- Must reopen hand snips after every cut; 100,000 strokes, 20,000 tools a year.
- Datum: handle pivot. Each handle has its own frame, x toward the hand, y outward; latched, the two lie 4° either side of the tool's axis.
- Torque between the handles: at least 0.5 Nm open, at most 3.2 Nm latched. They close through 30°, plus 3° in a hard squeeze.
- On the pivot: a sleeve, 15 mm outside and 6.4 mm long.
- Handles: channels, 9 mm wide inside, with the inner face of the back at y = 19.5, as far as x = 167.
- Blade tails: pass the pivot axis no nearer than 11 mm. Each ends in an eye about 13 mm across at (33.5, 10), which blocks the straight way to the handle's back.

A torsion spring fits round the sleeve and reaches both handles with one piece of wire. The coil is 19 mm in mean diameter: 16.2 mm inside, to clear the sleeve, and 21.8 mm outside, to pass between the tails. About 1.5 turns of 2.8 mm wire make it 7.2 mm wide, inside the 9 mm channels.

Each leg dips under the tail's eye, rises steeply behind it and runs on to the corner of the channel at x = 158. Such long legs flex about as much as the coil. Together they give some 54 N·mm a degree, so 30° adds 1.6 Nm to a preload of 0.6 Nm.

The program draws the spring latched, under its 2.2 Nm. Wound to that shape, it would not push at all there. It must be wound with its feet 2200 / 54 = 41° further apart: the coil 23° shorter and 19.8 mm in mean diameter, each knee bent 6° more and each ankle 6° less.

At 2.2 Nm straight wire would see 32 × 2200 / (π × 2.8³) = 1020 MPa. The coil's curvature, at 19 / 2.8 = 6.8 wires across, raises that by 12% at the inner side, to 1140 MPa. That is high for 100,000 strokes, so the life needs a test. The coil is wound so that closing tightens it, which suits bent spring wire.

CAD program (CadQuery, mm):

```python
"""Spring, in its latched shape, not as wound. Origin at the handle pivot, x along the tool's axis."""

import cadquery as cq
from math import cos, radians, sin


def polar(r, angle):
    return r * cos(radians(angle)), r * sin(radians(angle))


SPLAY = 4  # each handle's web against the tool's axis
SHEET_T, CHANNEL_W, BEND_R = 2, 13, 3
WEB_Y = 21.5
WALL_Y = WEB_Y - BEND_R - SHEET_T
WIRE, COIL_R, COIL_PITCH, TURNS = 2.8, 9.5, 2.85, 1.5  # 0.6 Nm open, 2.2 Nm closed: it draws the set blades apart
LEG_DIP, LEG_RISE, FOOT_RISE = 15, 60, 2.5  # each leg dips inside a tail's end, rises behind it and runs on to the web
THIGH_L, KNEE_R, SHIN_L, ANKLE_R = 30, 9, 5.3, 6
COIL_ANGLE = 360 * TURNS + 2 * (LEG_DIP - SPLAY)
LEG_Z = COIL_PITCH * COIL_ANGLE / 720
FOOT_Y = WALL_Y + ((BEND_R - WIRE / 2) ** 2 - (LEG_Z - CHANNEL_W / 2 + SHEET_T + BEND_R) ** 2) ** 0.5  # in the fold's corner


def bend(r, start, end):
    """The chord of an arc that turns from one heading to another."""
    return polar(2 * r * sin(radians(abs(end - start) / 2)), (start + end) / 2)


def spring_leg():
    """The upper leg's centre line, along the tool's axes but with the handle pivot at the origin."""
    leg = (
        cq.Workplane(cq.Plane((0, 0, LEG_Z), (*polar(1, SPLAY), 0), (0, 0, 1)))
        .moveTo(*polar(COIL_R, 90 - LEG_DIP))
        .polarLine(THIGH_L, -LEG_DIP)
        .tangentArcPoint(bend(KNEE_R, -LEG_DIP, LEG_RISE))
        .polarLine(SHIN_L, LEG_RISE)
        .tangentArcPoint(bend(ANKLE_R, LEG_RISE, FOOT_RISE))
    )
    ankle_y = leg.plane.toLocalCoords(leg.val().endPoint()).y
    return leg.polarLine((FOOT_Y - ankle_y) / sin(radians(FOOT_RISE)), FOOT_RISE).wire().val()


leg = spring_leg()
coil = cq.Wire.makeHelix(COIL_PITCH, 2 * LEG_Z, COIL_R, lefthand=True).moved(
    cq.Location((0, 0, -LEG_Z), (0, 0, 1), LEG_DIP - SPLAY - 90)
)
lower_leg = leg.moved(cq.Location((0, 0, 0), (1, 0, 0), 180))
path = cq.Wire.assembleEdges([*leg.Edges(), *coil.Edges(), *lower_leg.Edges()])

result = (
    cq.Workplane(cq.Plane(path.positionAt(0), normal=path.tangentAt(0)))
    .circle(WIRE / 2)
    .sweep(path, transition="transformed")
)
```
